An upright panel divides a wardrobe's cabinet from the open shelves outside it. Depths run from its front edge, heights from the floor, in mm.
- It reaches depth 528 and height 1,700, on 3 mm glides at depths 22 and 506.
- Inside, boards at heights 98, 306 and 1,692 have cam bolts at depths 37 and 491, dowels at 69 and 459. Plinth dowels: depths 10 and 518, height 32.
- Outside, six shelves from height 10.5, pitch 336.4, carry 50 N each: dowels at 101 and 427, screws at 53, 149 and 475.
- Hinge plates: depth 37, heights 255, 645, 1,145, 1,535, screws 32 apart. Drawer spacer: height 128, depths 91, 187, 315, 443. Rail support: depth 264, heights 1,302, 1,366. Shelf pins: depths 37 and 491, heights 1,408, 1,440, 1,472.
- Back screws: rear edge, every 255 from 130.
- Rebuilt after moves; 3,000 yearly.

Much of the wardrobe is fastened to this panel, on both faces and on two edges, and the screws come out at every move. Plywood holds them in its edges, so I use 16 mm plywood faced in white melamine.

The panel stays a plain rectangle of one thickness, sawn and then drilled. It is 1,697 high, which leaves room for the glides, and 527.5 deep, so that a 0.5 mm edge band brings the front to size.

The thickness has to leave wood under the blind holes. The deepest, for the hinge, rail and spacer screws, go in 13 mm and leave 3. Dowel holes are 11 deep and leave 5, and are 7.9 mm across, so that an 8 mm dowel grips without glue.

The screws for the outer shelves pass right through from the cabinet side and are countersunk there. The open side shows no screw heads, and the inner face stays flat where the top board covers some of them.

The model, in CadQuery:

```python
"""Left side, drawn lying on its outer face: x runs back from the front edge, y up from the floor, and the inner face is at z = 0."""

import cadquery as cq

DEPTH = 528
HEIGHT = 1700
T = 16  # board, bought faced with white melamine
BAND = 0.5  # edge band on the cut edges that show; sizes hold over it
FOOT_H = 3
FOOT_INSET = 22
FOOT_ROWS = (FOOT_INSET, DEPTH - FOOT_INSET)
PLINTH_TOP, PLINTH_SETBACK = 90, 2
LEVELS = {"Bottom": PLINTH_TOP + T / 2, "Fixed shelf": 306, "Top": HEIGHT - T / 2}  # mid-planes
SETBACK, GRID = 37, 32  # System 32
ROWS = (SETBACK, DEPTH - SETBACK)
DOWEL_ROWS = (SETBACK + GRID, DEPTH - SETBACK - GRID)
PLINTH_Y = (PLINTH_SETBACK + T / 2, DEPTH - PLINTH_SETBACK - T / 2)
PLINTH_END_DOWEL = 32
BACK_SCREWS_Z = [130 + 255 * k for k in range(7)]
OPEN_T = 15
TIERS = 5
TIER_PITCH = (HEIGHT - FOOT_H - OPEN_T) / TIERS
TIER_Z = [FOOT_H + OPEN_T / 2 + k * TIER_PITCH for k in range(TIERS + 1)]
TIER_DOWELS, TIER_SCREWS = (101, 427), (53, 149, 475)  # along the side; two screws take the pull near the free corner
DOOR_H = HEIGHT - PLINTH_TOP
DOOR_MID = PLINTH_TOP + DOOR_H / 2
HINGES = (-640, -250, 250, 640)  # from mid height; a driver reaches the lowest over the open drawer's side
RAIL_Z = 1334
SUPPORT_SCREWS = 2 * GRID
PIN_Z, PIN_D = 1440, 5
RUNNER_Y, RUNNER_Z = 22, 128  # front end, and the line of its screws
SPACER_SCREWS = (69, 165, 293, 421)
DOWEL_D = 8
DOWEL_IN_FACE = 10
DOWEL_HOLE = (DOWEL_D - 0.1) / 2  # the flutes grip in it dry, so that the wardrobe knocks down again
DOWEL_FACE = (DOWEL_HOLE, DOWEL_IN_FACE + 1)
BOLT_PILOT = (2.5, 12)
PIN_HOLE = (PIN_D / 2, 11.5)
PILOT_3, PILOT_35, PILOT_4 = (1, 18), (1.25, 13), (1.4, 13)  # for 3, 3.5 and 4 mm screws
PILOT_FOOT = (1, 19)
CLEAR_R, SINK_R = 2.25, 4  # for 4 mm screws
BOLT_SPOTS = [(y, z) for z in LEVELS.values() for y in ROWS]
DOWEL_SPOTS = [(y, z) for z in LEVELS.values() for y in DOWEL_ROWS] + [(y, PLINTH_END_DOWEL) for y in PLINTH_Y]
PLATE_SPOTS = [(SETBACK, DOOR_MID + z + s * GRID / 2) for z in HINGES for s in (-1, 1)]
SPACER_SPOTS = [(RUNNER_Y + y, RUNNER_Z) for y in SPACER_SCREWS]
SUPPORT_SPOTS = [(DEPTH / 2, RAIL_Z + s * SUPPORT_SCREWS / 2) for s in (-1, 1)]
PIN_SPOTS = [(y, PIN_Z + k * GRID) for y in ROWS for k in (-1, 0, 1)]
TIER_DOWEL_SPOTS = [(y, z) for z in TIER_Z for y in TIER_DOWELS]
TIER_SCREW_SPOTS = [(y, z) for z in TIER_Z for y in TIER_SCREWS]


def drill(panel, plane, spots, hole):
    radius, depth = hole
    return panel.copyWorkplane(plane).pushPoints(spots).hole(2 * radius, depth)


inner_face = cq.Workplane("XY")
outer_face = cq.Workplane("YX", origin=(0, 0, -T))
back_edge = cq.Workplane("YZ", origin=(DEPTH, 0, -T / 2))
bottom_edge = cq.Workplane("XZ", origin=(0, FOOT_H, -T / 2))

panel = (
    cq.Workplane("XY")
    .moveTo((DEPTH + BAND) / 2, (HEIGHT + FOOT_H) / 2)
    .rect(DEPTH - BAND, HEIGHT - FOOT_H)
    .extrude(-T)
)
for spots, hole in ((BOLT_SPOTS, BOLT_PILOT), (DOWEL_SPOTS, DOWEL_FACE), (PIN_SPOTS, PIN_HOLE),
                    (PLATE_SPOTS + SUPPORT_SPOTS, PILOT_35), (SPACER_SPOTS, PILOT_4)):
    panel = drill(panel, inner_face, spots, hole)
panel = drill(panel, back_edge, [(z, 0) for z in BACK_SCREWS_Z], PILOT_3)
panel = drill(panel, bottom_edge, [(y, 0) for y in FOOT_ROWS], PILOT_FOOT)

panel = panel.copyWorkplane(inner_face).pushPoints(TIER_SCREW_SPOTS).cskHole(2 * CLEAR_R, 2 * SINK_R, 90)
panel = drill(panel, outer_face, [(z, y) for y, z in TIER_DOWEL_SPOTS], DOWEL_FACE)

result = panel
```
